We need a brace for the foot of a steel pillar that carries a handling arm. The pillar is a 200 mm square tube with 10 mm corner radii, standing centrally on a 590 mm square, 20 mm thick base plate. Take the pillar's axis at the plate's top as datum. One brace stands on each diagonal. The pillar's corner lies 137 mm out along it, and the plate's rounded corner 392 mm.

Two floor anchors flank each diagonal, 262 mm out and 92 mm to either side, with 37 mm washers. When the arm leans away from a corner, that corner's two anchors hold it down with 4.6 kN together. The load comes and goes with every swing of the arm. The site is indoors, with oil mist. Four per arm, 80 a year.

The brace keeps the base plate from bending between the pillar's corner and the anchors. The lever is 262 − 137 = 125 mm, so 4.6 kN gives 0.58 kN m at its root.

A flat triangle does this with the least work: laser-cut from 8 mm S355 and welded along both straight edges. At 150 mm high, the root section has 8 × 150² / 6 = 30 cm³, and the stress is 19 MPa even if the plate helps with nothing. That is low enough for a welded edge under repeated load.

The 150 mm foot ends 287 mm out, past the anchors' line and well inside the plate's corner. Sideways, about 69 mm stay free to each washer, so a socket fits over the nut. Both tips are cut off to 15 mm lands, which give the weld an end to run round in place of a knife edge that would burn away.

The part in CadQuery (millimetres):

```python
"""Foot gusset. The origin is its inner lower corner, on the plate's top and 137 mm out from the pillar's axis; x runs out along the diagonal, y up and z through the thickness."""

import cadquery as cq

FOOT_GUSSET, GUSSET_T = 150, 8

long = FOOT_GUSSET
high = FOOT_GUSSET
t = GUSSET_T
nose = 15

result = (
    cq.Workplane("XY")
    .polyline([(0, 0), (long, 0), (long, nose), (nose, high), (0, high)])
    .close()
    .extrude(t)
)
```
